- 200 a year are needed of this part, which keeps an action camera in its holder on a drone's gimbal.
- Datum: pitch axis, at the camera's front face; x sideways, z up.
- The holder's front edge is level with the camera's face. It runs from x = -23 to 8 mm and z = -25 to 25 mm, with M2 threads 5 mm deep at x = -17 and 2 mm, z = ±22.8 mm.
- The lens housing stands 3.5 mm out of the face. It is 21 mm square with 5 mm corners, centred at x = -6, z = 2 mm, and must not be covered.
- A soft foam pad behind the camera, 24 x 30 x 1.5 mm, centred at x = -6.5 mm and squeezed to 1 mm, pushes it forward.
- Load: a 200 g camera, centred at x = 9.5 mm, looking straight down in a 3 g landing, 5.9 N.

Camera face and holder edge are level, so a flat plate across both is enough, and laser-cut sheet needs no further shaping.

The window is 21.4 mm square with 5.2 mm corners, 0.2 mm larger than the lens housing all round. The housing stands in it, so the camera can't slide out sideways.

The plate is 31 x 52 mm, the holder's width and 1 mm more at top and bottom. Beside the window only two strips are left, 6.3 and 3.3 mm wide. The camera's centre lies just beyond the plate's end, so the narrow one carries nearly all of it, between screws 45.6 mm apart. Prying raises the 5.9 N to about 6.2 N: 6.2 x 45.6 / 4 = 71 N mm. In 2 mm of 5052 its section is 2.2 mm³, so the landing alone gives about 32 MPa. The pad's push comes on top. Soft foam squeezed by a third gives up to some 30 kPa, here 22 N, and about half of that falls on the narrow strip: (6.2 + 10.8) x 45.6 / 4 = 194 N mm, or about 88 MPa. 5052-H32 yields at about 160 MPa, so the strip holds.

At 2 mm the plate stays behind the front of the lens housing, and an M2 x 6 screw reaches 4 mm into the 5 mm thread. The screw holes are 2.4 mm.

The model, in CadQuery:

```python
"""Lens clamp, drawn lying flat: x is the brief's x, and y is the brief's z.
The back, z = 0, lies on the camera's face, and +z points forward, out of the lens."""

import cadquery as cq

M2_CLEAR = 2.4
CAMERA_X = -20
LENS_D = 21
LENS_AT = (-6, 2)
BEZEL_R = 5
CRADLE_WALL = 3
CRADLE_END = 8
CRADLE_H = 50
LENS_CLAMP_T = 2
LENS_BOLTS = (19, 45.6)
CRADLE_X = CAMERA_X - CRADLE_WALL
CRADLE_MIDDLE = (CRADLE_X + CRADLE_END) / 2


def corners(w, h, x=0, y=0):
    return [(x + i * w / 2, y + j * h / 2) for i in (-1, 1) for j in (-1, 1)]


LENS_SCREWS = corners(*LENS_BOLTS, CRADLE_MIDDLE)

lens_opening = (
    cq.Workplane("XY")
    .center(*LENS_AT)
    .rect(LENS_D + 0.4, LENS_D + 0.4)
    .extrude(LENS_CLAMP_T)
    .edges("|Z")
    .fillet(BEZEL_R + 0.2)
)

clamp = (
    cq.Workplane("XY")
    .center(CRADLE_MIDDLE, 0)
    .rect(CRADLE_END - CRADLE_X, CRADLE_H + 2)
    .extrude(LENS_CLAMP_T)
    .edges("|Z")
    .fillet(3)
    .cut(lens_opening)
    .faces(">Z")
    .workplane(origin=(0, 0, 0))
    .pushPoints(LENS_SCREWS)
    .hole(M2_CLEAR)
)

result = clamp
```
